This part guards a belt drive on the side of a robot's upper arm. Fingers and dirt must stay out, and a fitter must get in to tension the belt.

Origin: the elbow axis, on the casting's flat rim; x forward, z up the arm. The rim follows an arc through (0, 0), (−19, −50) and (−27, −108). Its pocket edge lies 33.5 mm from that arc, save where it goes round the screw bosses, and its outer edge about 37 mm at the closest. Pulleys turn at (0, 0) and (−35, −119), at most 11 mm in radius, and stand 6.5 mm above the rim. Six M3 threads, 7 mm deep, in 8.5 mm bosses flush with the rim: (±28, 16), (14, −48), (−49, −43), (5.5, −101), (−58.5, −100). Expect blows from fixtures and crates. We build 1,200 robots a year with one each.

I draw the cover as a band 37 mm to each side of the arc. It rests on the flat rim, 3.5 mm outside the pocket, and ends about flush with the casting's edge where that is closest, so that its rim offers little for a blow to catch. It is 10.5 mm high with a 2 mm wall, so the pulleys run 2 mm below its ceiling.

PC-ABS is tough enough for blows, and injection moulding gives shell and bosses in one piece. The sides lean 10° and end in a 7 mm radius, so that crates slide off and the part leaves the mould easily.

The six screw heads bear 4 mm above the rim and lie fully sunk. The threads are close to the edge: beside the upper two and the one at (5.5, −101), only 0.9 to 1 mm of wall is left outside the recess at the head's seat, and the 7 mm radius thins it to nothing about 3 mm higher. Those lips are the weak spots in a hard knock.

CAD program (OpenSCAD, mm):

```openscad
// Left arm cover, drawn in the upper arm's frame: x forward, y outward, z up the arm.
//
// The elbow axis is at z = 250 and the casting's rim at y = 61.

$fn = 96;
eps = 0.01;

UPPER_ARM = 250;
J3_AT = [0, UPPER_ARM];
ARM_SEAM = 61;
ARM_COVER_TOP = 71.5;
ARM_SPINE = [J3_AT, [-19, 200], [-27, 142]];
ARM_COVER_R = 37;
ARM_COVER_SCREWS = [[28, 266], [-28, 266], [14, 202], [-49, 207], [5.5, 149], [-58.5, 150]];
COVER_WALL = 2;
SEAT = 4;  // from the rim of the cover to the heads of its screws
COVER_DRAFT = 10;
COVER_ROUNDING = 7;

height = ARM_COVER_TOP - ARM_SEAM;
gate = [ARM_SPINE[2].x, ARM_SPINE[2].y - ARM_COVER_R];

// The centre of the circle through three points.
function arc_centre(p) =
    let (b = p[1] - p[0], c = p[2] - p[0])
    p[0] + [c.y * (b * b) - b.y * (c * c), b.x * (c * c) - c.x * (b * b)] / (2 * cross(b, c));

spine_centre = arc_centre(ARM_SPINE);
spine_r = norm(J3_AT - spine_centre);

function spine_angle(p) = atan2(p.y - spine_centre.y, p.x - spine_centre.x);

// One side of the cover's section, from the rim up: a drafted wall and a rounded edge.
function side(radius, height, taper, rounding, below = 0, steps = 24) =
    let (
        z = height - rounding,
        x = radius - (rounding + z * sin(taper)) / cos(taper)
    )
    concat(
        [[radius + below * tan(taper), -below]],
        [for (i = [0 : steps])
            let (a = taper + (90 - taper) * i / steps)
            [x + rounding * cos(a), z + rounding * sin(a)]]
    );

// A slot along the arm's spine, narrowing upwards, its top edge rounded.
module arm_prism(radius, height, taper, rounding, below = 0) {
    wall = side(radius, height, taper, rounding, below);
    start = spine_angle(ARM_SPINE[0]);
    end = spine_angle(ARM_SPINE[2]);

    translate(spine_centre) {
        rotate(start)
            rotate_extrude(angle = end - start, $fn = 720)
                translate([spine_r, 0])
                    polygon(concat(wall, [for (i = [len(wall) - 1 : -1 : 0]) [-wall[i].x, wall[i].y]]));

        for (a = [start, end])
            rotate(a)
                translate([spine_r, 0, 0])
                    rotate_extrude()
                        polygon(concat([[0, -below]], wall, [[0, height]]));
    }
}

module boss() {
    translate([0, 0, -1])
        cylinder(h = 31, r1 = 4.5, r2 = 5.3);
}

module recess() {
    rotate_extrude()
        polygon([[0, -eps], [1.7, -eps], [1.7, 0], [1.8, SEAT], [3.1, SEAT], [3.6, 30], [0, 30]]);
}

module outside() {
    arm_prism(ARM_COVER_R, height, COVER_DRAFT, COVER_ROUNDING);

    // a flat on the rim for the gate
    translate([gate.x - 2.2, gate.y - 0.05, 0])
        cube([4.4, 1.25, 1.4]);
}

module room() {
    difference() {
        arm_prism(ARM_COVER_R - COVER_WALL, height - COVER_WALL, COVER_DRAFT, COVER_ROUNDING - COVER_WALL, eps);
        for (at = ARM_COVER_SCREWS)
            translate(at) boss();
    }
}

// A shell that lies on the casting's rim, with bosses and recesses for M3 screws.
module arm_cover() {
    difference() {
        outside();
        room();
        for (at = ARM_COVER_SCREWS)
            translate(at) recess();
    }
}

// The outline's y runs up the arm and its height outward.
translate([0, ARM_SEAM, 0])
    rotate([90, 0, 0])
        mirror([0, 0, 1])
            arm_cover();
```
